- Joins the end of a support arm to the side of a saw table's beam.
- Datum: the centre of the arm's end face, which is 50 mm wide and 40 mm high.
- The arm has two M6 threads, 17 mm left and right of the datum.
- The beam's side is flat, with a level slot through the datum's height. Its mouth is 8.4 mm wide and it takes M8 slot nuts, 20 mm long.
- The beam's top is 20 mm above the datum; nothing may stand above it, as tiles slide there.
- The plate lies between arm and beam, flat on both. The user takes the arm off for transport with the arm still on its plate.
- Load: 100 N down at 400 mm from the beam, 40 N m.
- Wet and gritty.
- 8,000 a year.

The arm hides everything behind it, so the beam's screws must sit beside it. Two ears carry 9 mm holes at 34 mm from the middle, 9 mm outside the arm's flank. An M8 button head, 14 mm across, clears the arm by 2 mm. The ears taper toward their ends, 47 mm out.

The M6 screws into the arm have countersunk heads, which leaves the beam side flat. Those heads are 3.7 mm deep, so the plate is 5 mm thick.

The 40 N m turns about the lower edge, 20 mm under the screws, and pulls each side with 1 kN. Over the 17 mm between M6 and M8 that is 17 N m on a net section of 26.6 x 5 mm: 153 MPa, against 235 for S235.

At 8,000 a year a compound die pays. The countersunk holes are drilled in a jig afterwards. Tumbling breaks the edges, and powder coat keeps off rust.

The model, in CadQuery:

```python
"""Arm plate."""

import cadquery as cq

BOTH = (-1, 1)
CLEAR = {3: 3.4, 4: 4.5, 5: 5.5, 6: 6.6, 8: 9, 10: 11, 12: 13}
SINK = {4: 8.96, 6: 13.44}  # for ISO 10642 heads
BAR_W, BAR_H = 50, 40
BAR_PORT = 17
JOINT_T = 5
JOINT_EAR = 34

length = BAR_W
width = BAR_H
port = BAR_PORT

result = (
    cq.Workplane("XY")
    .polyline(
        [
            (length / 2, -width / 2),
            (JOINT_EAR + 13, -7),
            (JOINT_EAR + 13, 7),
            (length / 2, width / 2),
            (-length / 2, width / 2),
            (-JOINT_EAR - 13, 7),
            (-JOINT_EAR - 13, -7),
            (-length / 2, -width / 2),
        ]
    )
    .close()
    .extrude(JOINT_T)
    .edges("|Z and (>Y or <Y)")
    .fillet(3)
    .edges("|Z and (>X or <X)")
    .fillet(8)
    .faces(">Z")
    .workplane(origin=(0, 0, JOINT_T))
    .pushPoints([(side * JOINT_EAR, 0) for side in BOTH])
    .hole(CLEAR[8])
    .faces(">Z")
    .workplane(origin=(0, 0, JOINT_T))
    .pushPoints([(side * port, 0) for side in BOTH])
    .cskHole(CLEAR[6], SINK[6], 90)
)
```
